- Closes the rear of a plotter's writing head and takes the drive belt's pull.
- Datum: arm's centre line at the head's middle; x to the right seen from the front, z up.
- M5 wheel axles at (±20, 15.9). The lower wheel's eccentric has a 7.1 mm spigot at (-0.8, -15.9). Washers up to 15 mm across.
- A motor hangs above, its underside at z = 28.8.
- Two steel belt grips, 5 mm thick, pass through at z = 0 and push outward on faces at x = ±11, up to 58 N each. M2.5 screws hold them at x = ±20.5. The belt, 6 mm wide, passes between x = -7 and 7.
- The left edge meets a fixed stop at x = -28, z -15 to -10.
- At that end of travel, nuts stand at x -48 to -32, up to z = 0. A 7 mm cable loom must be tied to the plate clear above them.
- 1,500 needed yearly.

Belt pull is the main load, and it should not hang on small screws in acrylic. The grips' heels therefore bear on the ends of a window 22 mm long and 5.4 high. On about 20 mm² of contact, 58 N is 2.9 MPa. The middle of the window is 6.8 mm high, so the belt's edges pass without rubbing.

The plate is 5 mm cast acrylic, laser-cut. It is 56 mm wide, enough for 15 mm washers on the axles, and ends at z = 24, below the motor. The left edge stays straight where it meets the stop.

For the loom an ear stands out 10 mm at the top left, from z = 10 to 24. It passes over the nuts with 10 mm to spare. A 4.5 mm square hole leaves a 4 mm web for a cable tie.

All outline corners have a 3 mm radius, the inner one below the ear included, because acrylic cracks from sharp notches. The window's corners have 1 mm. At its ends, plain corners clear of the 5 mm heels could have only 0.2 mm, right beside the faces that take the belt's pull. Each end corner is therefore a round relief of 1 mm radius, centred at (±10, ±2.7), which leaves the heels' bearing faces whole.

CAD program (build123d, mm):

```python
"""Back plate, drawn flat: y here is the brief's z, and the thickness runs from the rear face at z = 0 toward the arm."""

from build123d import *

M3_WIDE = 3.6
CELL = 20
SLOT_W = 6.2
SLOT_VEE = 1.5
TIE_SLOT_L = 4.5
TIE_WEB = 4
PLATE_T = 5
PLATE_R = 3
AXLE_HOLE = 5.2
WHEEL_D = 15.2
WHEEL_CROWN = 6
WHEEL_PRESS = 0.06  # set by the eccentrics
WHEEL_OFF = (WHEEL_D + WHEEL_CROWN - SLOT_W) / 2 - SLOT_VEE - WHEEL_PRESS  # from the profile's face, with both flanks on the V
ECC_THROW = 0.8
ECC_HOLE = 7.3
BELT_W = 6
HEAD_W = 56
HEAD_LOW = -25
BACK_TOP = 24
HEAD_WHEEL_X, HEAD_WHEEL_Z = 20, CELL / 2 + WHEEL_OFF
HEAD_WHEELS = [(-HEAD_WHEEL_X, HEAD_WHEEL_Z), (HEAD_WHEEL_X, HEAD_WHEEL_Z), (0, -HEAD_WHEEL_Z)]  # the last on an eccentric in each plate
HEAD_ECCENTRIC = (-ECC_THROW, -HEAD_WHEEL_Z)
EAR_L, EAR_H = 10, 14  # holds the loom above the carriage's knurled nuts
HEAD_TIE_X, HEAD_TIE_Z = -HEAD_W / 2 - EAR_L, BACK_TOP - EAR_H / 2
GRIP_T = 5
GRIP_NOSE_X = 7
GRIP_HEEL_X = 11
GRIP_PITCH = 41
GRIP_PLAY = 0.4
WINDOW_R = 1  # acrylic cracks from sharper notches
TIE_T = 1


def span(x0, x1, y0, y1):
    """A rectangle between two pairs of edges."""
    with BuildSketch() as s:
        with Locations((x0, y0)):
            Rectangle(x1 - x0, y1 - y0, align=Align.MIN)
    return s.sketch


def back_outline():
    with BuildSketch() as s:
        add(span(-HEAD_W / 2, HEAD_W / 2, HEAD_LOW, BACK_TOP))
        add(span(HEAD_TIE_X, -HEAD_W / 2, BACK_TOP - EAR_H, BACK_TOP))
        fillet(s.vertices(), PLATE_R)
        with Locations(*HEAD_WHEELS[:2]):
            Circle(AXLE_HOLE / 2, mode=Mode.SUBTRACT)
        with Locations(HEAD_ECCENTRIC):
            Circle(ECC_HOLE / 2, mode=Mode.SUBTRACT)
        Rectangle(2 * (GRIP_HEEL_X - WINDOW_R), GRIP_T + GRIP_PLAY, mode=Mode.SUBTRACT)  # window for the grips, higher where the belt passes
        RectangleRounded(2 * (GRIP_NOSE_X + GRIP_PLAY), BELT_W + 2 * GRIP_PLAY, WINDOW_R, mode=Mode.SUBTRACT)
        with GridLocations(2 * (GRIP_HEEL_X - WINDOW_R), 0, 2, 1):  # its ends, relieved above and below the heels' bearing faces
            SlotCenterToCenter(GRIP_T + GRIP_PLAY, 2 * WINDOW_R, rotation=90, mode=Mode.SUBTRACT)
        with GridLocations(GRIP_PITCH, 0, 2, 1):
            Circle(M3_WIDE / 2, mode=Mode.SUBTRACT)
        with Locations((HEAD_TIE_X + TIE_WEB + TIE_SLOT_L / 2, HEAD_TIE_Z)):
            RectangleRounded(TIE_SLOT_L, TIE_SLOT_L, TIE_T, mode=Mode.SUBTRACT)
    return s.sketch


with BuildPart() as p:
    extrude(back_outline(), PLATE_T)

result = p.part
```
